The slide-out battery of a small drone, about 9 g, hangs from the upper part of its case. Design that part. Datum: underside of the case at body centre; x aft, z up; mm.

1. The tray below ends at z 6.6: x −12.7 to 16.6, 22.7 wide, corner radius 1.4. The two are joined for good and must locate each other.
2. The drone's bay has a roof at z 10.3, with both long corners bevelled by 1.9. At its front end, its sides stand at y ±11.55 and the grooves in them reach y ±12.55, 1.9 high about z 6.75; bay and grooves widen aft by 0.52° a side.
3. The battery must not enter upside down.
4. The cell's top is at z 8.05, under foam 1.5 thick that wants about a third of squeeze.
5. A connector neck, 3.4 wide and 1.9 high, passes the front wall at z 7.6.
6. Yearly: 200,000.

Rails along both long sides carry the battery. They stand out 1.1 mm and are 1.7 mm high at the front, which leaves about 0.1 mm of play in the grooves. They widen aft at the same 0.52°, so the case runs loosely at first and fits closely only when home. Their front ends taper as a lead-in.

The rails also hang 0.7 mm below the joint at the front, outside the tray's rim. That locates lid and tray while the cement sets. ABS suits the cement, and the lid is moulded with its parting at z 6.6.

The top is at z 10.1 and its walls are 1.05 mm, so its underside at z 9.05 squeezes the foam from 1.5 to 1.0 mm. Both long edges are bevelled by 1.8 mm to match the bay; the wrong way up, the case meets the bay's mouth. The connector's neck lies in a notch that opens at the joint, so it drops in before the lid closes.

CAD program (CadQuery, mm):

```python
"""Battery lid. The battery hangs by its two rails, which also lap over the tray's rim and locate it."""

import math
import cadquery as cq

PIVOT = 20.3  # half the length of the bevelled block that the lid is cut from
DRAFT = 0.6  # of the lid's walls, in degrees
PLAY = 0.1  # in all, of the connector's neck in its notch and of the tray between the rails
CASE_X0, CASE_X1, CASE_W, CASE_H, CASE_Z = -12.7, 16.6, 22.7, 10.1, 1.7  # the case's underside is CASE_Z above the ground that the drone stands on, and RAIL_Z counts from that ground too
CASE_WALL, CASE_SPLIT, CASE_KEY = 1.05, 6.6, 1.8  # the lid's long edges are bevelled, like the bay's, so it goes in one way up
RAIL = 1.1
RAIL_Z = 8.45
RAIL_H = 1.7
BAY_DRAFT = 0.52
BAY_LEAD = 0.3
SOCKET_NECK = (3.4, 1.9)
BAY_X = CASE_X0 - 0.05
SOCKET_Z = CASE_SPLIT + (SOCKET_NECK[1] + PLAY) / 2

CASE_X = (CASE_X0 + CASE_X1) / 2


def tan(degrees):
    return math.tan(math.radians(degrees))


def outline(grow=0.0):
    """The case's outline, grown all round."""
    return (
        cq.Sketch()
        .rect(CASE_X1 - CASE_X0 + 2 * grow, CASE_W + 2 * grow)
        .vertices()
        .fillet(1.4 + grow)
    )


def drafted(z0, z1, draft, grow=0.0):
    """An outline drawn from z0 to z1, narrowing by the draft."""
    height = z1 - z0
    top = outline(grow - height * tan(draft)).moved(cq.Location(cq.Vector(0, 0, height)))
    return (
        cq.Workplane("XY", origin=(CASE_X, 0, z0))
        .placeSketch(outline(grow), top)
        .loft(ruled=True)
    )


def rail_section(x, lead):
    """Width and height over the rails at x, grown by the bay's draft and the lead-in."""
    more = (x - BAY_X) * tan(BAY_DRAFT) + lead
    return CASE_W + 2 * (RAIL + more), RAIL_H + 2 * more


def lid_form(wall=0.0):
    """The lid with its two bevels; with a wall, the room in it."""
    ridge = CASE_W / 2 + CASE_H - CASE_KEY - wall * math.sqrt(2)
    return (
        cq.Workplane("YZ")
        .polyline([(-ridge, 0), (ridge, 0), (0, ridge)])
        .close()
        .extrude(PIVOT, both=True)
        .intersect(drafted(CASE_SPLIT, CASE_H - wall, DRAFT, -wall))
    )


rails = (
    cq.Workplane("YZ", origin=(CASE_X0 + 0.4, 0, RAIL_Z - CASE_Z))
    .rect(*rail_section(CASE_X0 + 0.4, -BAY_LEAD))
    .workplane(offset=1.0)
    .rect(*rail_section(CASE_X0 + 1.4, 0))
    .workplane(offset=CASE_X1 - CASE_X0 - 1.8)
    .rect(*rail_section(CASE_X1 - 0.4, 0))
    .loft(ruled=True)
)

tray = (
    cq.Workplane("XY", origin=(CASE_X, 0, 0))
    .placeSketch(outline(PLAY / 2))
    .extrude(CASE_SPLIT)
)

socket_window = cq.Workplane("XY", origin=(CASE_X0, 0, SOCKET_Z)).box(
    2 * CASE_WALL + 0.4, SOCKET_NECK[0] + PLAY, SOCKET_NECK[1] + PLAY
)

result = (
    rails.cut(tray)
    .union(lid_form())
    .cut(lid_form(CASE_WALL))
    .cut(socket_window)
)
```
